This is the bearing of a synchronising ring in an air gripper. The ring swings 54° and back with each stroke, and its play goes into the centring of the workpiece. Heights are from the housing floor under the ring.

1. Shaft: a ground stainless journal of 25.98 mm diameter, from the floor up to a shoulder at 9.5 mm, with a grease groove 1.5 mm wide.
2. Ring: steel, 28 mm bore, 5 mm thick, its underside 1 mm above the floor. It turns with the bush.
3. Above the ring, links swing in to a radius of 14.3 mm.
4. Radial load: up to 1,300 N when one jaw is blocked.
5. Greased every 2 million cycles; 300 a year.

Play matters most here, so the bore is honed to 26 mm and runs on the journal with 0.02 mm. Phosphor bronze suits a slow, greased swing against ground steel.

I use nearly all the height there is. The bush is 9.4 mm long and keeps 0.1 mm of end play under the shoulder. Less the grease groove and the top chamfer, 7.6 mm carry the load: 1300 / (26 × 7.6) = 7 MPa.

A flange of 31 × 1 mm rests on the floor and sets the ring's height. Above it the outside is 27.97 mm, which stays inside the links and leaves the wall just under 1 mm thick. A press fit would close the honed bore of so thin a bush, so it is 0.03 mm smaller than the ring's bore and is bonded in.

CAD program (build123d, mm):

```python
"""Ring bush."""

from build123d import *

LEAD_IN = 0.3
JOURNAL_BORE = 26
RING_BORE = 28
FLANGE_D, FLANGE_T, RING_BUSH_L = 31, 1, 9.4
RING_BUSH_D = RING_BORE - 0.03  # bonded in, since a press would close the thin bush's honed bore


def half_section(points):
    """The face that a turned piece is revolved from; points are (diameter, z)."""
    with BuildSketch(Plane.XZ) as section:
        Polygon(*[(d / 2, z) for d, z in points], align=None)
    return section.sketch


with BuildPart() as bush:
    revolve(half_section([
        (JOURNAL_BORE, 0), (FLANGE_D, 0), (FLANGE_D, FLANGE_T), (RING_BUSH_D, FLANGE_T),
        (RING_BUSH_D, RING_BUSH_L - LEAD_IN), (RING_BUSH_D - 2 * LEAD_IN, RING_BUSH_L),
        (JOURNAL_BORE + 2 * LEAD_IN, RING_BUSH_L), (JOURNAL_BORE, RING_BUSH_L - LEAD_IN)]), Axis.Z)

result = bush.part
```
